Seal between a vacuum robot's suction chamber and the flat cover screwed over it. A leak here costs suction at the floor. x is right and y forward from the robot's centre.

- The chamber's walls are 2.4 thick at the foot and taper to 1.6 at the top. There the side walls run from x 52.4 to 54 on both sides, back from y -61.4. The rear wall's top runs from y -116 to -114.4.
- Air enters from the front, where other parts seal.
- With the cover screwed down, 1 mm is left between wall tops and cover.
- The front and rear walls run on sideways and reach up to the cover there. The front one is notched for the seal from x 50.9 to 55.5 on both sides, the rear one out to x 55.5.
- A removable water tank starts at y -117, and nothing may hang into its way.
- Suction in the chamber is 3.5 kPa.
- Only a few screws hold the cover, so the closing force must be small.
- It is bonded to the cover before fitting, by hand.
- Fine dust, damp air; 200,000 a year.

Few screws and a moulded cover call for a seal that closes under little force and follows small warps. Soft polyurethane foam does both, and a flat shape can be die-cut from sheet with a cheap steel-rule tool.

The sheet is 1.5 thick and is squeezed to 1, by a third. This foam presses with about 15 kPa at a quarter's squeeze, so it stays well above the 3.5 kPa of suction. Over some 350 mm² of wall top that is only about 5 N.

It is one U-shaped piece, open to the front, so the rear corners have no joints to leak. The side legs are 4 wide on wall tops of 1.6, so they would still cover them 1.2 out of place. But the notches leave only 0.3 on each side, and past that a leg's end is pinched between a full-height wall and the cover. The rear leg is 3 wide and ends at y -116.7, because the tank passes just behind it. So the piece must be placed within 0.3 both sideways and rearward, which by hand takes a simple jig.

The model, in CadQuery:

```python
"""Plenum gasket."""

import cadquery as cq

WALL = 2.4
PLENUM_X = 52
SEAL_T = 1.5
BIN_Y = (-60, -12.6, 24)
TANK_Y = -117


def plate(x0, x1, y0, y1, z0, z1, r):
    """A straight extrusion: plates, holes and seats."""
    return (
        cq.Workplane("XY", origin=((x0 + x1) / 2, (y0 + y1) / 2, z0))
        .rect(x1 - x0, y1 - y0)
        .extrude(z1 - z0)
        .edges("|Z")
        .fillet(r)
    )


def make_plenum_gasket():
    """The gasket on the plenum's walls."""
    x, rear, front = PLENUM_X + WALL / 2, TANK_Y + 0.6 + WALL / 2, BIN_Y[0] - 1.4
    gasket = plate(-x - 2, x + 2, rear - 1.5, front, 0, SEAL_T, 1)
    return gasket.cut(plate(2 - x, x - 2, rear + 1.5, 0, 0, SEAL_T, 1))


result = make_plenum_gasket()
```
